A water tray in a warm, moist incubator chamber slides forwards on two rails, and its rear plate must both close it and stop it tipping when it is drawn out 200 mm for refilling. The tray's body is an open-ended trough 264 mm long, 50 mm wide and 46 mm high outside, with 2 mm outer radii along its bottom; measured from its underside, the ceiling is 59 mm up, the rails' inner edges are 52.6 mm apart, and the chamber's back wall touches the plate when the tray is home. Full, it weighs 8 N with the water 9.5 mm below the rim, and at 200 mm its weight acts 71 mm ahead of the rails' front ends while 62 mm of tray is left behind them; 1,200 plates are needed a year.

Drawn out 200 mm, the tray would fall forwards, so its tail is carried up to bear on the ceiling. The force there is 8 N x 71 / 62 = 9 N.

The plate is 57.8 mm high, which leaves 1.2 mm under the ceiling, so it runs free until the tray tips. The tilt is then 1.2 / 62, and the water at the front end rises 132 x 1.2 / 62 = 2.6 mm, well within the 9.5 mm to the rim.

The top is bent forwards into an 8 mm skid. A rounded bend slides on the ceiling where a cut edge would scrape, and pointing forwards it lets the plate sit flat against the back wall. Even at its tip, 9 N x 7 mm / 8.3 mm³ gives only 8 MPa.

It is 1 mm 304 stainless for standing water, laser-cut, bent once, tumbled and polished. The 50 mm width passes between the rails, and the 2 mm bottom corners follow the trough for welding.

The model, in CadQuery:

```python
"""Water tray tail."""

import cadquery as cq

T = 1
CEILING = 313
WATER_Z = 254
WATER_W = 50
SKID_GAP = 1.2


def make_water_tail():
    """Closes the tray at the back. Its skid runs under the ceiling, and holds a tray with 0.45 l level as it is drawn out."""
    high = CEILING - SKID_GAP - WATER_Z
    return (
        cq.Workplane("YZ")
        .moveTo(0, 0)
        .lineTo(0, high - 2 * T)
        .tangentArcPoint((-2 * T, 2 * T))
        .lineTo(-8, high)
        .lineTo(-8, high - T)
        .lineTo(-2 * T, high - T)
        .tangentArcPoint((T, -T))
        .lineTo(-T, 0)
        .close()
        .extrude(WATER_W / 2, both=True)
        .edges("|Y")
        .edges("<Z")
        .fillet(2 * T)
    )


result = make_water_tail()
```
